- A removable shelf for the fuse holder and radio receiver, inside the battery box of a lifting magnet.
- Datum: the shelf's middle; x along the box, y across.
- Supports: four rubber mounts with M6 studs at x = ±71, y = ±105.
- Room: walls at y = ±121, end plate at x = -89, battery at x = 98.
- Above: the key switch, charge socket, lamp and aerial in the end plate reach in over the shelf, as far as x = -56 and 29 mm or more above its top. They are taken out before the shelf is lifted.
- Two 10 mm cables rise at (21, -105) and (-21, 105). The shelf must lift straight out past them.
- Fuse holder: 66 × 24 mm, M4 screws 80 mm apart, 45 g.
- Receiver: 60 × 76 mm, M4 screws 90 mm apart on its long axis, 120 g.
- Below, a cable plug on a tilting pad comes within a few millimetres, so nothing may hang down more than 2 mm.
- Damp air and shocks; 100 a year.

The space below decides how the units are fixed. Nuts would hang down more than the 2 mm allowed, so the M4 screws go into threads in the shelf itself. That asks for 4 mm steel, which gives nearly six turns of thread. The units are light, so strength is no issue.

The shelf is 170 by 234 mm, which leaves about 4 mm to the walls and end plate for movement on the rubber mounts.

Each cable has an open notch, 30 mm wide and 31 mm deep from the edge. A closed hole would trap the cable when the shelf is lifted. The cable keeps 10 mm on either side.

The fuse holder lies along one side at y = -62, and the receiver stands beside it, centred at (40, 25). Both clear the notches and mount nuts.

S235 sheet is laser-cut, tapped in a jig, tumbled and zinc-plated against the damp.

CAD program (CadQuery, mm):

```python
"""Supply deck."""

import cadquery as cq

SIDES = (-1, 1)
CORNERS = [(sx, sy) for sx in SIDES for sy in SIDES]
CLEAR = {3: 3.2, 4: 4.5, 5: 5.5, 6: 6.6, 8: 9, 10: 11}
LEDGE_Y = 105
LEDGE_M = 6
DECK_L = 170
DECK_W = 234
DECK_T = 4
DECK_CORNER = 6
MOUNT_X = 71
MOUNTS = [(sx * MOUNT_X, sy * LEDGE_Y) for sx, sy in CORNERS]
NOTCH_Y = 86
NOTCH_W = 30
NOTCH_R = 5
SUPPLY_RISERS = [(21, -1), (-21, 1)]  # place and side: power, signals
DECK_M = 4
FUSE_AT = (30, -62)
FUSE_EARS = 80
RECEIVER_AT = (40, 25)
RECEIVER_EARS = 90
SUPPLY_SCREWS = [(FUSE_AT[0] + s * FUSE_EARS / 2, FUSE_AT[1]) for s in SIDES] + [(RECEIVER_AT[0], RECEIVER_AT[1] + s * RECEIVER_EARS / 2) for s in SIDES]
risers = SUPPLY_RISERS
holes = [(DECK_M, SUPPLY_SCREWS)]

plate = (
    cq.Workplane("XY")
    .box(DECK_L, DECK_W, DECK_T, centered=(True, True, False))
    .edges("|Z")
    .fillet(DECK_CORNER)
)

for side in SIDES:
    places = [x for x, s in risers if s == side]
    notch = (
        cq.Workplane("XY")
        .box(max(places) - min(places) + NOTCH_W, DECK_W - 2 * NOTCH_Y, DECK_T, centered=(True, True, False))
        .edges("|Z")
        .fillet(NOTCH_R)
        .translate(((min(places) + max(places)) / 2, side * DECK_W / 2, 0))
    )
    plate = plate.cut(notch)

for diameter, places in [(CLEAR[LEDGE_M], MOUNTS), *holes]:
    plate = (
        plate.faces(">Z")
        .workplane(origin=(0, 0, DECK_T))
        .pushPoints(places)
        .hole(diameter)
    )

result = plate
```
